Needed 400 times a year, this part guides a tamper's piston, feeds it with air at up to 6.9 bar, and stops it after a missed blow. All heights are from the mouth of the body that holds it: the body is 66 mm wide for 10 mm, threaded M64 x 1.5 to 37 mm, 62.5 mm wide to 105 mm with live air arriving at 94 to 104 mm, then 61 mm wide from 108 mm to a floor at 120 mm. The piston has a 41.95 mm shank and a 52.95 mm head, 24 mm long, and strokes 60 mm; at its lowest the head's underside is at 36 mm and two rows of 8 mm ports are at −20 and 8 mm, the lower to lose its exhaust after 22 mm of rise and the upper to reach live air after 24 mm, while the foot rises to −63 mm and needs 25 mm of finger room in wet grit. The O-rings, bore by cord, are 61 x 3 mm at the body's mouth and 58 x 2 mm near its floor, and the wiper is a 42 x 50 x 4/7 mm snap-in.

The finger room puts the nose 38 mm below the body's mouth, and the floor makes the cylinder 158 mm long. It is turned from 16MnCr5, milled, drilled, hardened and ground, both bores in one holding. Only the 42 mm bore is cased, because grit reaches it first; the 53 mm bore stays softer and wears sooner.

The step between the bores is 74 mm from the nose. The outside thread ends level with it, so a missed blow goes straight into the thread and not through the thin wall above.

Above the thread a 59 mm neck leaves a 1.75 mm gap, which brings air to four 6 mm feed holes. They lie 16 to 22 mm above the step, so the descending head covers them and traps a cushion. A groove ending 36 mm from the nose times the exhaust, which leaves by four 10 mm holes.

O-ring grooves on either side of the live air squeeze their rings by 17 and 25%. A groove in the nose holds a wiper.

The part in CadQuery (millimetres):

```python
"""Cylinder, with z measured up from its nose, which lies 38 mm below the body's mouth."""

import cadquery as cq

EASY = 0.2
FLAT_R = 1  # in the corners of spanner flats that are hardened
SMALL_BORE, BIG_BORE, STEP_Z = 42, 53, 74
HEAD_L, STROKE = 24, 60
CYLINDER_L = STEP_Z + HEAD_L + STROKE
MOUTH_D = 66
NOSE_L = 47
NOSE_AF = 60
NOSE_FLAT_L = 22
CYLINDER_THREAD = 64  # M64 x 1.5 as far as the step: its 15 turns are stronger than the wall
NECK_D, COLLAR_BORE, COLLAR_Z = 59, 61, 146
WIPER_MOUTH = 48
WIPER_GROOVE = (50, 2, 6)
EXHAUST_D, EXHAUST_Z, PORT_COUNT = 10, 30, 4
FEED_D, FEED_Z, BLEED_D, BLEED_Z = 6, STEP_Z + 19, 1.5, STEP_Z + 2  # at the end of each stroke the head covers the feed holes and traps a cushion, which also stops a missed blow
EXHAUST_GROOVE = (47, 18, 36)
STEP_RELIEF = (BIG_BORE + 1, STEP_Z, STEP_Z + 4)
LARGE_GROOVE = (61, 41, 45)
SMALL_GROOVE = (58, 151, 154)
CYLINDER_RELIEF = (61.5, NOSE_L, NOSE_L + 3)
CYLINDER_OUTSIDE = [(MOUTH_D - EASY, 0, 0.5), (MOUTH_D - EASY, NOSE_L, 0.5), (CYLINDER_THREAD, NOSE_L), (CYLINDER_THREAD, STEP_Z, 1),
                    (COLLAR_BORE - EASY, STEP_Z), (COLLAR_BORE - EASY, CYLINDER_L, 0.5)]
CYLINDER_NECK = (NECK_D, STEP_Z, COLLAR_Z)
CYLINDER_INSIDE = [(BIG_BORE, CYLINDER_L, 0.5), (BIG_BORE, STEP_Z), (SMALL_BORE, STEP_Z, 0.5), (SMALL_BORE, WIPER_GROOVE[2], 0.5),
                   (WIPER_MOUTH, WIPER_GROOVE[2]), (WIPER_MOUTH, 0, 0.5)]
COWL_D = 100


def chamfered(rows):
    """The rows as plain points, each chamfer as two."""
    points = []
    for k, (d, z, *size) in enumerate(rows):
        for near in (rows[k - 1], rows[(k + 1) % len(rows)]) if size else ():
            way = cq.Vector((near[0] - d) / 2, near[1] - z).normalized() * size[0]
            points.append((d + 2 * way.x, z + way.y))
        points += [] if size else [(d, z)]
    return points


def half_section(outside, inside, grooves=(), recesses=(), coves=()):
    """Sketches what is revolved: the outline, less grooves and round-bottomed coves from outside and recesses from the bore."""
    points = [(d / 2, z) for d, z in chamfered(outside + inside)]
    sketch = cq.Sketch().polygon(points + points[:1])
    for d, start, end in grooves:
        sketch = sketch.push([((d + COWL_D) / 2, (start + end) / 2)]).rect(COWL_D, end - start, mode="s")
    for d, start, end in recesses:
        sketch = sketch.push([((d - COWL_D) / 2, (start + end) / 2)]).rect(COWL_D, end - start, mode="s")
    for d, start, end in coves:
        width = end - start
        sketch = sketch.push([((d + COWL_D) / 2, (start + end) / 2)]).slot(COWL_D - width, width, mode="s")
    return sketch.reset()


def spanner_flats(body, across, z, length, radius):
    cutter = (
        cq.Workplane("XY")
        .box(across, 2 * across, length, centered=(False, True, False))
        .edges("|Y")
        .fillet(radius)
        .translate((across / 2, 0, z))
    )
    return body.cut(cutter).cut(cutter.rotate((0, 0, 0), (0, 0, 1), 180))


section = half_section(CYLINDER_OUTSIDE, CYLINDER_INSIDE, [LARGE_GROOVE, CYLINDER_NECK, SMALL_GROOVE],
                       [WIPER_GROOVE, EXHAUST_GROOVE, STEP_RELIEF], [CYLINDER_RELIEF])
cylinder = cq.Workplane("XZ").placeSketch(section).revolve(360, (0, 0, 0), (0, 1, 0))
cylinder = spanner_flats(cylinder, NOSE_AF, -NOSE_FLAT_L, 2 * NOSE_FLAT_L, FLAT_R)
for d, z, count in (EXHAUST_D, EXHAUST_Z, PORT_COUNT), (FEED_D, FEED_Z, PORT_COUNT), (BLEED_D, BLEED_Z, 1):
    drill = cq.Workplane("YZ", origin=(0, 0, z)).circle(d / 2).extrude(MOUTH_D / 2)
    for k in range(count):
        cylinder = cylinder.cut(drill.rotate((0, 0, 0), (0, 0, 1), k * 360 / count))

result = cylinder
```
